Please design the pin on which a robot's rods and its spring balancer pivot. Each robot has five, so 2,000 a year.

Measure from the face of the cast boss that holds the pin. The boss has a 40 mm bore, 38 deep, with an 11 mm hole through its floor to the far side. Outside, a spherical roller bearing 40 × 80 × 28 sits with its middle 28 mm from the face, and its inner ring must not creep. A plastic thrust washer with a 52.2 mm bore lies on the boss face round the pin. A 52 mm end washer will clamp the inner ring from outside.

The worst pin carries 14.4 kN across the bearing's middle, and the direction swings as the arm moves. The air is dusty and nothing seals the pin's middle. Bearings get replaced in the field.

At 14.4 kN and 28 mm the pin sees 403 N m at the boss face. A 40 mm round takes that at 64 MPa, so the bearing's own bore is thick enough. I turn it from 42CrMo4 and grind both fits.

The root is 40.05 mm, a press fit in the boss. It is 36 long in a bore of 38, so the shoulder seats before the end touches the floor. The shoulder is 52 in diameter and 14 long. It bears on the boss, carries the thrust washer and sets the bearing's place. The journal is 40.025 mm, tight enough to stop creep. It ends 0.5 mm short of the bearing's outer face, so that the end washer clamps the ring and not the pin.

Each end has an M10 thread. One screw draws the pin into the boss from behind, the other holds the washer. Paint protects the surfaces outside the fits.

The part in OpenSCAD (millimetres):

```openscad
// Pivot pin.

$fn = 96;
eps = 0.01;

LEAD_IN = 0.8;
PRESS = 0.05;
PITCH = 1.5;  // M10
POINT = 140;  // of the carbide drills
EYE_BEARING = [40, 80, 28];
PIN_DEPTH = 38;
PIN_STAND = 28;  // from a pin's boss to the middle of its eye

JOURNAL = EYE_BEARING[0] + 0.025;  // m6
PIN_END = PIN_STAND + EYE_BEARING[2] / 2;
SHOULDER_D = 52;

z_bottom = 2 - PIN_DEPTH;
z_shoulder = PIN_STAND - EYE_BEARING[2] / 2;
z_top = PIN_END - 0.5;

// The pin, with a chamfer on each outside corner.
module shaft() {
    r_press = (EYE_BEARING[0] + PRESS) / 2;
    r_shoulder = SHOULDER_D / 2;
    r_journal = JOURNAL / 2;

    rotate_extrude()
        polygon([
            [0, z_bottom],
            [r_press - LEAD_IN, z_bottom],
            [r_press, z_bottom + LEAD_IN],
            [r_press, 0],
            [r_shoulder - LEAD_IN, 0],
            [r_shoulder, LEAD_IN],
            [r_shoulder, z_shoulder - LEAD_IN],
            [r_shoulder - LEAD_IN, z_shoulder],
            [r_journal, z_shoulder],
            [r_journal, z_top - LEAD_IN],
            [r_journal - LEAD_IN, z_top],
            [0, z_top]
        ]);
}

// A tapped hole down from z = 0, with its pilot hole below the thread.
module tapped(d, depth, pitch = PITCH) {
    r = d / 2;
    pilot_r = (d - pitch) / 2;
    pilot_depth = depth + 3 * pitch;

    rotate_extrude()
        polygon([
            [0, -pilot_depth - pilot_r / tan(POINT / 2)],
            [pilot_r, -pilot_depth],
            [pilot_r, -depth],
            [r, -depth],
            [r, eps],
            [0, eps]
        ]);
}

difference() {
    shaft();
    translate([0, 0, z_top]) tapped(10, 22);
    translate([0, 0, z_bottom]) rotate([180, 0, 0]) tapped(10, 20);
}
```
